- Turns a servo's arm; 50,000 a year. Datum: underside of the teeth, on the axis; +y away from the driving gear.
- Driving pinion, at −y: 8 teeth, module 0.44, 25°, tips Ø4.54, centres 6.4, to z 4.15; 73 N; reduction 2.625:1. Its Ø9.6 wheel turns below z −0.25.
- Ball bearing 6×10×2.5, z 4.35–6.85, fitted from above; inner ring Ø7.2.
- Lower bearing: bore 2.94, z −2.25 to −0.05, in a ring Ø4.8 on the case's pedestal; the ring takes thrust and is open 2 mm wide at −y, where the pinion's wheel passes.
- Arm: 25-tooth spline, 5.95 over 5.5, z 8.15–11.05; 2 mm tapping screw; 0.34 N m and 34 N sideways.
- Potentiometer shaft from below: Ø1.6, 1.2 across its flat (+y), tip z 2.05; no play, no thrust.
- Stop walls, z −1.85 to −0.25, outside the ring: faces 1.1 beyond the ±95° radii.
- Case walls 5.05 from the axis.

One moulding replaces a shaft, a wheel and a stop, with nothing to slip between them. PA6-GF30 bears the 73 N: about 90 MPa at the tooth roots, against 110 when moist.

The ratio gives 21 teeth, Ø9.84, 4.2 mm wide. The bearing slides over the spline onto a 5.98 mm journal, where twelve crush ribs take it 0.1 mm tight; a Ø6.9 collar backs its inner ring alone.

The neighbouring wheel passes 1.6 mm from the axis, so the hub below is only Ø2.9. It holds a D-shaped socket with three crush ribs for the potentiometer. The socket ends 0.35 mm beyond the shaft's tip, so no thrust passes.

At +y, where the teeth never mesh, a solid block carries the stop lug. It is 2.2 mm wide and hangs 1.6 mm down outside the ring. At 0.34 N m it takes 90 N.

A ring-shaped pocket 2.2 mm deep evens out the thickness. The arm screw gets a 1.6 mm pilot hole, 6.5 mm deep.

CAD program (CadQuery, mm):

```python
"""Output gear. Its origin lies in the underside of the teeth, the face that rests on the pedestal's ring."""

import math
import cadquery as cq

HEIGHT = 32
EDGE = 0.3
ROOM_CORNER = 0.4
ROOT = 0.25
OUTPUT_CENTRES = 6.4
TIP_CLEARANCE, ROOT_ROUND = 0.22, 0.42  # in modules; the driving pinion has a deeper root, for the broad tips of this wheel
# Module, centres, pinion and wheel; each gear has its count, shift, tip radius and clearance
STAGE_4 = (0.44, OUTPUT_CENTRES, (8, 0.2, 2.27, 0.25), (21, -0.15, 4.92, TIP_CLEARANCE))
PRESSURE_ANGLE = 25
WHEEL_THINNING = 0.045
LEAD_IN = 0.2
END_PLAY, TOP_PLAY, FLOAT_MARGIN = 0.05, 0.1, 0.1
HOOD_BOSS_Z = 20.2
GEAR_2_FACE = 1.45
GEAR_2_WEB = 0.8
GEAR_3_FACE, OUTPUT_FACE = 2.65, 4.2
GEAR_2_Z = HOOD_BOSS_Z + END_PLAY + GEAR_2_WEB - GEAR_2_FACE
GEAR_3_Z = GEAR_2_Z + GEAR_2_FACE + TOP_PLAY + 2 * END_PLAY + FLOAT_MARGIN
OUTPUT_Z = GEAR_3_Z + GEAR_3_FACE + TOP_PLAY + END_PLAY + FLOAT_MARGIN
SPLINE_TEETH, SPLINE_D, SPLINE_ROOT, SPLINE_H, SPLINE_NECK, SPLINE_ROUND = 25, 5.95, 5.5, 3.3, 0.4, 0.7
ARM_PILOT, ARM_PILOT_DEPTH = 1.6, 6.5  # for the arm's 2 mm tapping screw
BEARING_BORE = 6
BEARING_W = 2.5
BEARING_Z = 28.6
CRUSH_RIBS, CRUSH_RIB_D, CRUSH, SEAT_PLAY = 12, 0.6, 0.05, 0.02  # ribs that grip the bearing and the potentiometer's shaft
COLLAR_D, SHOULDER_D, POCKET_D, POCKET_DEPTH, SOCKET_DEPTH = 6.9, 4.4, 6.4, 2.2, 2.4
HUB_D = 2.9
HUB_DROP = 2.0
STOP_LUG_W, STOP_LUG_R, STOP_LUG_DROP, STOP_BLOCK_W = 2.2, 4.95, 1.6, 3.4
PEDESTAL_CLEAR = 0.25
SEAT_RING_D = 4.8
POT_SHAFT_D = 1.6
POT_FLAT = 1.2


def polar(r, degrees):
    """A point at that angle from +y, anticlockwise."""
    return (-r * math.sin(math.radians(degrees)), r * math.cos(math.radians(degrees)))


def involute_teeth(module, centres, teeth, mate, thinning, phase):
    """The outline of a spur gear with round roots; at phase 0 a tooth points along +y."""
    count, shift, tip, clearance = teeth
    mate_tip = mate[2]
    alpha, step = math.radians(PRESSURE_ANGLE), 360 / count
    base = module * count / 2 * math.cos(alpha)
    root = centres - mate_tip - clearance * module
    foot = root + ROOT_ROUND * module
    flank = [foot + part * (tip - foot) for part in (0, 0.1, 0.3, 0.6, 1)]

    def half(r):
        roll = math.acos(base / r)
        return math.degrees((math.pi / 2 + 2 * shift * math.tan(alpha) - thinning / module) / count + math.tan(alpha) - alpha - math.tan(roll) + roll)

    outline = cq.Workplane("XY").moveTo(*polar(foot, phase - half(foot)))
    for k in range(count):
        a = phase + k * step
        rising = [polar(r, a - half(r)) for r in flank]
        falling = [polar(r, a + half(r)) for r in reversed(flank)]
        outline = (
            outline.threePointArc(rising[1], rising[2])
            .threePointArc(rising[3], rising[4])
            .lineTo(*falling[0])
            .threePointArc(falling[1], falling[2])
            .threePointArc(falling[3], falling[4])
            .threePointArc(polar(root, a + step / 2), polar(foot, a + step - half(foot)))
        )
    return outline.close()


def wheel_teeth(stage, toward=180):
    """A gap faces that way, where the pinion stands."""
    module, centres, pinion, wheel = stage
    return involute_teeth(module, centres, wheel, pinion, WHEEL_THINNING, toward + 180 / wheel[0])


def ring_piece(inner, outer, width, side):
    """The outline of the piece of a ring within a bar along +y (side 1), or of the rest of the ring (side -1)."""
    x = width / 2
    y_inner, y_outer = math.sqrt(inner**2 - x**2), math.sqrt(outer**2 - x**2)
    return (
        cq.Workplane("XY")
        .moveTo(-x, y_inner)
        .threePointArc((0, side * inner), (x, y_inner))
        .lineTo(x, y_outer)
        .threePointArc((0, side * outer), (-x, y_outer))
        .close()
    )


def flatted_shaft(z, play=0):
    """The section of the potentiometer's shaft; the flat faces +y."""
    r, flat = (POT_SHAFT_D + play) / 2, POT_FLAT - (POT_SHAFT_D - play) / 2
    x = math.sqrt(r**2 - flat**2)
    return cq.Workplane("XY", origin=(0, 0, z)).moveTo(-x, flat).threePointArc((0, -r), (x, flat)).close()


def output_gear_hollows():
    """The pocket and the D socket in the underside of the output gear"""
    pocket = (
        ring_piece(SHOULDER_D / 2, POCKET_D / 2, STOP_LUG_W, -1)
        .extrude(POCKET_DEPTH)
        .edges("|Z")
        .fillet(ROOM_CORNER)
        .faces(">Z")
        .edges()
        .fillet(ROOT)
    )
    # The socket is deeper than the shaft, so that no thrust reaches the potentiometer; two ribs on its flat and one opposite take up the play
    flat_rib_y = POT_FLAT - (POT_SHAFT_D - CRUSH_RIB_D) / 2 - CRUSH
    ribs = (
        cq.Workplane("XY", origin=(0, 0, -HUB_DROP))
        .pushPoints([
            (-POT_SHAFT_D / 4, flat_rib_y),
            (POT_SHAFT_D / 4, flat_rib_y),
            (0, CRUSH - (POT_SHAFT_D + CRUSH_RIB_D) / 2),
        ])
        .circle(CRUSH_RIB_D / 2)
        .extrude(HUB_DROP + SOCKET_DEPTH)
    )
    socket = flatted_shaft(-HUB_DROP, SEAT_PLAY).extrude(HUB_DROP + SOCKET_DEPTH).cut(ribs)
    mouth = cq.Solid.makeCone(POT_SHAFT_D / 2 + 0.15, POT_SHAFT_D / 2 - 0.15, 2 * EDGE, cq.Vector(0, 0, -HUB_DROP))
    return socket.union(cq.Workplane(obj=mouth)).union(pocket)


seat, neck, top = BEARING_Z - OUTPUT_Z, HEIGHT + SPLINE_NECK - OUTPUT_Z, HEIGHT + SPLINE_H - OUTPUT_Z
step = 360 / SPLINE_TEETH
crown = cq.Workplane("XY").circle(BEARING_BORE / 2).extrude(top).faces(">Z").edges().fillet(SPLINE_ROUND)
spline = (
    cq.Workplane("XY", origin=(0, 0, neck))
    .polyline([polar(d / 2, step * (k + part)) for k in range(SPLINE_TEETH) for d, part in ((SPLINE_D, -0.15), (SPLINE_D, 0.15), (SPLINE_ROOT, 0.4), (SPLINE_ROOT, 0.6))])
    .close()
    .extrude(top - neck)
    .intersect(crown)
)

# Hub, which runs in the pedestal
gear = cq.Workplane("XY").circle(HUB_D / 2).extrude(-HUB_DROP).faces("<Z").edges().chamfer(LEAD_IN)

# Bearing journal, with crush ribs and a collar for the inner ring
gear = gear.union(cq.Workplane("XY").circle((BEARING_BORE - SEAT_PLAY) / 2).extrude(neck))
rib_top = seat + BEARING_W
rib = (
    cq.Workplane("XZ")
    .polyline([
        (0, 0),
        (CRUSH_RIB_D / 2, 0),
        (CRUSH_RIB_D / 2, rib_top - 2 * EDGE),
        (CRUSH_RIB_D / 2 - 2 * CRUSH, rib_top),
        (0, rib_top),
    ])
    .close()
    .revolve(360, (0, 0, 0), (0, 1, 0))
    .val()
)
ribs = (
    cq.Workplane("XY")
    .polarArray((BEARING_BORE - CRUSH_RIB_D) / 2 + CRUSH, 0, 360, CRUSH_RIBS)
    .eachpoint(lambda place: rib.moved(place))
)
gear = gear.union(ribs)
gear = gear.union(cq.Workplane("XY").circle(COLLAR_D / 2).extrude(seat))
gear = gear.union(wheel_teeth(STAGE_4).extrude(OUTPUT_FACE))
gear = gear.union(spline)

# The stop lug hangs from a block that fills the teeth which never mesh
for width, height in ((STOP_BLOCK_W, OUTPUT_FACE), (STOP_LUG_W, -STOP_LUG_DROP)):
    gear = gear.union(
        ring_piece(SEAT_RING_D / 2 + PEDESTAL_CLEAR, STOP_LUG_R, width, 1)
        .extrude(height)
        .edges("|Z")
        .fillet(LEAD_IN)
    )

gear = gear.cut(output_gear_hollows())
result = (
    gear.faces(">Z")
    .workplane(origin=(0, 0, top))
    .cskHole(ARM_PILOT, ARM_PILOT + 0.4, 90, ARM_PILOT_DEPTH)
)
```
